A padded vest has to be set higher or lower on a rigid back frame, over 120 mm in 15 mm steps, to suit wearers of different height. This part is sewn upright into the vest under 1.2 mm webbing, and the frame's 6 mm plate is screwed to it through the webbing with two M4 × 12 screws, 15 mm apart one above the other. In a deep stoop with a snatched load it is bent by up to 10 N m just above the plate; it lies against the wearer's back padding, so no screw may come through, and 400 are needed a year.

The vest moves by choosing other screw holes, so the part is a plain bar with a row of threads. I saw it from 12 × 5 mm 7075 bar, then drill, tap and anodise it.

Two neighbouring holes are used at a time. Nine positions therefore need ten M4 holes at 15 mm pitch; with 9 mm beyond the last hole at each end, the bar is 153 mm long.

The weakest section runs through a hole: (12 − 4) × 5² / 6 = 33 mm³. At 10 N m that is about 300 MPa, against a yield of about 500 MPa, so 7075 is needed rather than a softer alloy.

The thickness suits the screws only with a washer under each head. Of their 12 mm, plate and webbing take 7.2 mm, so without one 4.8 mm enters the 5 mm bar. That leaves the tip just 0.2 mm below the face toward the wearer's back, and it can come through: a screw may be 0.35 mm too long, and the webbing gives when clamped. A 0.8 mm M4 washer must therefore go under each head. Then 4 mm enters, one screw diameter, and the tip lies 1 mm below the face.

The part in build123d (millimetres):

```python
"""Vest stay, drawn lying: x runs up the wearer's back, z toward the plate. The back plate is screwed to any two neighbouring holes."""

from build123d import *

PITCH = 15
VEST_STEPS = 8
STAY_W = 12
STAY_T = 5
STAY_END = 9
UP = (Align.CENTER, Align.CENTER, Align.MIN)
STAY_HOLES = [(k - (VEST_STEPS + 1) / 2) * PITCH for k in range(VEST_STEPS + 2)]
STAY_L = 2 * (STAY_HOLES[-1] + STAY_END)

with BuildPart() as stay:
    Box(STAY_L, STAY_W, STAY_T, align=UP)
    with Locations(*[(x, 0, STAY_T) for x in STAY_HOLES]):
        Hole(2)  # M4

result = stay.part
```
